A delicate muscle-driven finger hangs from two thin films, which also bring its current. Design the piece that the rig clamps, so that neither clamp nor cable ever loads the films' tracks.

Datum: middle of the finger plate's root edge, X pointing down. The plate is 0.6 mm thick and 4.4 mm wide. A film leaves each face and runs up, parallel, to X −7.5. Bare electrodes stand out from it up to X −2.5 and need open medium round them. On each film two wires of 0.38 mm are bedded at Y ±1.6, X −7.5 to −5.9, and potted.

The four wires end in a plug 4.0 × 1.5 mm and 3.0 mm long, with a 0.3 mm key rib at Y 0.8 on one broad side. Its mating face must be at least 15 mm above the electrodes. The clamp's jaws are 10 mm high and take flat sides 2 to 4 mm apart. 40 are needed each year.

The films should stay parallel, so the piece begins as a tongue as thick and wide as the plate, 0.6 × 4.4 mm. It ends at X −4.5, 2 mm above the electrodes, and gives each film 3 mm of glued length.

The tongue runs 1 mm into a flat-sided sleeve, 5.4 × 2.9 mm, which suits the clamp. At 12 mm long it covers the jaws. Beside the tongue a 0.55 mm gap on each face lets the 0.38 mm wires up into the sleeve.

At the top the plug sits 1 mm deep on two ledges of 0.2 mm and is glued, so a pull on the cable goes into the sleeve and the clamp. A slot for the key rib lets it in only one way round. Its mating face ends up 21 mm above the electrodes, measured along the piece.

The hollow shape and the small number suit a resin print, made standing on the plug's end so that the sleeve drains. The muscle is living tissue, which bare resin in its medium could poison, so 2 µm of vapour-deposited parylene seals the print.

CAD program (CadQuery, mm):

```python
"""Lead carrier. A flat-sided sleeve with the plug in its top. Its tongue is as thick as the plate, and keeps the tails parallel."""

import cadquery as cq

PLATE_W, PLATE_T = 4.4, 0.6
PRINT_PLAY = 0.2  # on the width and thickness of the plug, and on the width of its key rib
TONGUE_X, SLEEVE_X, SLEEVE_L, SLEEVE_WALL = -4.5, -9.5, 12.0, 0.6
TONGUE_ROOT = 1.0  # the tongue runs on inside the sleeve
PLUG_SEAT, LEDGE = 1.0, 0.2  # the plug is glued so deep, on two ledges
PLUG_L, PLUG_W, PLUG_T = 3.0, 4.0, 1.5  # 4-way wire-to-board plug
PLUG_PITCH = 0.8
PLUG_KEY = 0.3
PLUG_X = SLEEVE_X - SLEEVE_L + PLUG_SEAT

seat_w, seat_t = PLUG_W + PRINT_PLAY, PLUG_T + PRINT_PLAY
sleeve = cq.Workplane("YZ", origin=(SLEEVE_X, 0, 0))
plug = cq.Workplane("YZ", origin=(PLUG_X, 0, 0))
tongue = cq.Workplane("YZ", origin=(TONGUE_X, 0, 0))

carrier = (
    sleeve.rect(seat_w + 2 * SLEEVE_WALL, seat_t + 2 * SLEEVE_WALL)
    .extrude(-SLEEVE_L)
    .edges("|X")
    .fillet(SLEEVE_WALL / 2)
    .cut(sleeve.rect(seat_w - 2 * LEDGE, seat_t).extrude(-SLEEVE_L))
    .cut(plug.rect(seat_w, seat_t).extrude(-PLUG_L))
)
mouth = carrier.faces("<X").val().innerWires()[0]
carrier = carrier.newObject(mouth.Edges()).chamfer(PLUG_KEY / 2)
carrier = carrier.cut(
    plug.center(PLUG_PITCH, (seat_t + SLEEVE_WALL) / 2)
    .rect(PLUG_KEY + PRINT_PLAY, 2 * SLEEVE_WALL)
    .extrude(-PLUG_L)
).union(tongue.rect(PLATE_W, PLATE_T).extrude(-(TONGUE_X - SLEEVE_X + TONGUE_ROOT)))

result = carrier
```
